A cable conduit of 34 mm ends at the side of a robot's arm in a ball-joint holder. The holder hangs from this bracket. Datum: the midpoint between the bracket's two fixing screws on the arm's flat side plate; x along the arm towards the wrist, y into the arm, z up, in mm.

- Fixing: two M4 screws at x ±15.
- Holder: top face 64 × 22 at z 9, centred at x 12, y −52, its long side at 45° to the arm, running in towards the arm as x grows. Two M5 screws enter it from above, 46 apart on its long centre line.
- The ball's centre lies 35 below that face.
- Cables enter the side plate through a grommet whose rim starts at z −25.
- An M4 earth lead ends here, and must connect to the arm.
- Load: 100 N downwards at the ball.
- 1,000 a year.

An angle with one bend reaches from the plate to the holder, so I cut it from 3 mm S355 by laser and fold it once.

The upright leg is 50 mm wide and 21 high. It ends 9 mm below the screws, well above the grommet. The top leaf reaches 85 mm out. Two of its outer edges run at 45°, along the holder's side and end, so the holder's whole top face is backed by steel.

A pull of 100 N at 52 mm bends the leaf at the fold with 5.2 N m. On a section of 50 × 3 mm that is 5,200 / 75 = 70 MPa, a fifth of the yield strength. The same pull tips the upright leg about its lower edge and loads the two M4 screws with about 580 N together.

The earth lead's thread is tapped straight into the leaf. For that reason the bracket is zinc plated and not painted: the plating conducts through to the arm.

The model, in FreeCAD:

```python
"""Conduit bracket. The axes run as in the brief, but its datum lies at (197, -56, 35)."""

import math
import FreeCAD as App
import Part
from FreeCAD import Vector

SIDE_Y = -54
SIDE_T = 2
ENTRY_AT = Vector(209, -108, 9)
ENTRY_H = 35
ENTRY_TURN = 45
ENTRY_T = 3
ENTRY_TOP = ENTRY_AT.z + ENTRY_H + ENTRY_T
CLEARANCE = {3: 3.4, 4: 4.5, 5: 5.5, 6: 6.6, 8: 9}
X, Y, Z = Vector(1, 0, 0), Vector(0, 1, 0), Vector(0, 0, 1)


def outline(points, height, radius):
    """A polygon with round corners."""
    corners = [Vector(x, y, 0) for x, y in points]
    block = Part.Face(Part.makePolygon([*corners, corners[0]])).extrude(Z * height)
    return block.makeFillet(radius, [e for e in block.Edges if e.BoundBox.ZLength > height / 2])


def drill(part, points, way, d, depth):
    """Drills holes that start at points on a face looking along way."""
    return part.cut([Part.makeCylinder(d / 2, depth, p, way * -1) for p in points])


ENTRY_BOLTS = [Vector(x, SIDE_Y - SIDE_T - ENTRY_T, 35) for x in (182, 212)]
ENTRY_HOLDER_BOLTS = [Vector(0, y, -ENTRY_T) for y in (-23, 23)]
AT_ENTRY = App.Placement(ENTRY_AT + Z * ENTRY_H, App.Rotation(X, 180) * App.Rotation(Z, -90 - ENTRY_TURN))
ARM_EARTH = [Vector(184, -76, ENTRY_TOP)]


def angle_section(across, up, t, radius):
    """An L with its outer corner at the origin, its legs along -Y and -Z."""

    def at(a, b):
        return Vector(0, -a, -b)

    r = radius + t
    mid = 1 - math.sqrt(0.5)
    edges = [
        *Part.makePolygon([at(r, 0), at(across, 0), at(across, t), at(r, t)]).Edges,
        Part.Arc(at(r, t), at(t + mid * radius, t + mid * radius), at(t, r)).toShape(),
        *Part.makePolygon([at(t, r), at(t, up), at(0, up), at(0, r)]).Edges,
        Part.Arc(at(0, r), at(mid * r, mid * r), at(r, 0)).toShape(),
    ]
    return Part.Face(Part.Wire(edges))


def round_tips(part, t, radius, z):
    """Rounds the corners at the end of the leg that reaches down to z."""
    return part.makeFillet(radius, [e for e in part.Edges if abs(e.CenterOfMass.z - z) < 0.01 and abs(e.Length - t) < 0.01])


ENTRY_PLAN = [(172, -40), (172, -141), (195, -141), (242, -94), (222, -74), (222, -40)]


def conduit_bracket_blank():
    section = angle_section(90, 21, ENTRY_T, 3).translated(Vector(165, SIDE_Y - SIDE_T, ENTRY_TOP))
    bracket = section.extrude(X * 95).common(outline(ENTRY_PLAN, 70, 4)).Solids[0]
    bracket = round_tips(bracket, ENTRY_T, 4, ENTRY_TOP - 21)
    return drill(bracket, [AT_ENTRY.multVec(p) for p in ENTRY_HOLDER_BOLTS], Z, CLEARANCE[5], ENTRY_T)


bracket = conduit_bracket_blank()
bracket = drill(bracket, ENTRY_BOLTS, Y * -1, CLEARANCE[4], ENTRY_T)
bracket = drill(bracket, ARM_EARTH, Z, 4, ENTRY_T + 2)

result = bracket
Part.show(result)
```
